- Lets a stranded tracked robot be towed, or its tail be lifted. There is one at each rear corner.
- Stands on the flat tail plate, 2.66 mm thick, in line with the hull's side wall behind it. Its outer face is flush with the wall's.
- The track runs round its sprocket beside the eye, 19 mm outboard of that face, and turns while the robot is towed. The shackle must stay clear of it.
- Takes a shackle pin of up to 20 mm.
- Load: the laden robot is 295 kg. One eye may have to take all of it, 2.9 kN, in the plane of the wall.
- Must not stick out more than 55 mm.
- Mud and rain.
- 60 a year.

A pull on thin tail sheet alone would dent it, so the eye is a flat plate standing edge-on to the tail, in line with the side wall. Its 70 mm foot spreads the weld along that wall.

I cut it from 9.53 mm S235 by laser, with no bending or machining. The hole is 22 mm for the 20 mm pin, centred 23 mm from the tail. The eye ends at 46 mm, so 12 mm of metal remains beyond the hole. Beside the hole there is about 17 mm on each side: 2,900 / (2 x 17 x 9.53) = 9 MPa. Tearing out through the end gives 2,900 / (2 x 12 x 9.53) = 13 MPa. Both are far below the steel's 235 MPa, which leaves room for jerks on the rope.

The outline tapers from foot to tip and has 22 mm corner radii, so it doesn't snag branches.

The eye misses one need: a 20 mm pin fits the hole, but its shackle doesn't fit beside the track. Such a shackle is about 16 mm thick and 27 mm wide between its ears, so it can slide out to 27 - 9.53 + 16 = 33 mm from the eye's outer face, 14 mm more than there is. So I supply each eye with an 8 mm D shackle rated for 750 kg, to be fitted with the head of its pin inboard. A 30 mm washer, 2.5 mm thick, goes on the pin between the eye and the inboard ear, which could otherwise slip into the 22 mm hole. That shackle is 13.5 mm between its ears and reaches 13.5 - 9.53 - 2.5 + 8 = 9.5 mm, which leaves 9.5 mm to the track. A bow shackle won't do, because its bow bulges towards the track.

This makes towing possible, but the 20 mm pin stays a miss as long as the eye is flush with the wall: the ear of its shackle alone takes 16 of the 19 mm, and the belt has about 4 mm of side play. No shape of the eye cures that while the brief keeps its outer face there. To take that pin, the eye would have to move about 25 mm inboard (33 + 4 - 19 = 18 mm, and 7 mm to spare), with a stiffener behind the tail sheet in place of the wall. The reducer leaves 8 mm for it. The lead engineer has to choose between that and keeping to the 8 mm shackle. Until then, the robot may be towed or lifted only by the 8 mm shackle.

The model, in CadQuery, has only the eye; the 8 mm shackle and its washer are bought:

```python
"""Tow eye. Its foot lies on x = 0."""

import cadquery as cq

PAD = 9.53
EYE_H = 70
EYE_OUT = 23
EYE_HOLE = 22  # a 20 mm pin fits, but its shackle fouls the track: use the 8 mm D shackle

result = (
    cq.Workplane("XY")
    .polyline([(0, -EYE_H / 2), (2 * EYE_OUT, -EYE_HOLE), (2 * EYE_OUT, EYE_HOLE), (0, EYE_H / 2)])
    .close()
    .extrude(PAD)
    .edges("|Z and >X")
    .fillet(EYE_HOLE)
    .faces(">Z")
    .workplane(origin=(EYE_OUT, 0, PAD))
    .hole(EYE_HOLE)
)
```
